A coil spring stands upright between a wheel's arm and a steel seat plate on the frame of a delivery robot. Its lower end sits in a pocket. Its upper end needs something to keep it centred under the plate.

Measured from the plate's underside, on the spring's axis:
- the plate is 6 mm thick, with an M6 thread right through it on the axis;
- the spring is 30 mm outside, of 4 mm wire, 69 mm long at rest and about 56 mm at full travel;
- the arm tilts by up to 7 degrees, so the spring leans a little;
- the spring presses on the plate itself, and only side forces reach the guide.

It works in road spray under the floor. 240 pieces a year.

The spring is 22 mm inside, so a 20 mm plug centres it with 1 mm to spare all round. Only side forces act on it, and aluminium 6061 bar is strong enough and quick to turn and part off.

The guide is 10 mm high, more than two thicknesses of the wire, so the end coil cannot slip off. The height also suits a standard screw: an M6 x 16 passes 10 mm of guide and fills the 6 mm thread without standing out above the plate. Its bore is 6.6 mm.

Over the last 4 mm the outside tapers from 20 to 17 mm. This leads the spring on at assembly and gives the lower coils 2.5 mm of room when the arm tilts.

The part in FreeCAD (millimetres):

```python
"""Spring guide, drawn upside down: z = 0 lies against the plate's underside, and z runs down from it."""

import FreeCAD as App
import Part
from FreeCAD import Vector

GUIDE_D, GUIDE_H = 20, 10  # it centres the spring's top
CLEAR = {3: 3.4, 4: 4.5, 5: 5.5, 6: 6.6}
GUIDE_NOSE = [(GUIDE_D / 2 - 1.5, GUIDE_H), (GUIDE_D / 2, GUIDE_H - 4)]
outline = [(CLEAR[6] / 2, 0), (GUIDE_D / 2, 0), *GUIDE_NOSE[::-1], (CLEAR[6] / 2, GUIDE_H)]

points = [Vector(x, 0, z) for x, z in outline]
profile = Part.Face(Part.makePolygon(points + points[:1]))
body = profile.revolve(Vector(0, 0, 0), Vector(0, 0, 1), 360)

result = body
Part.show(result)
```
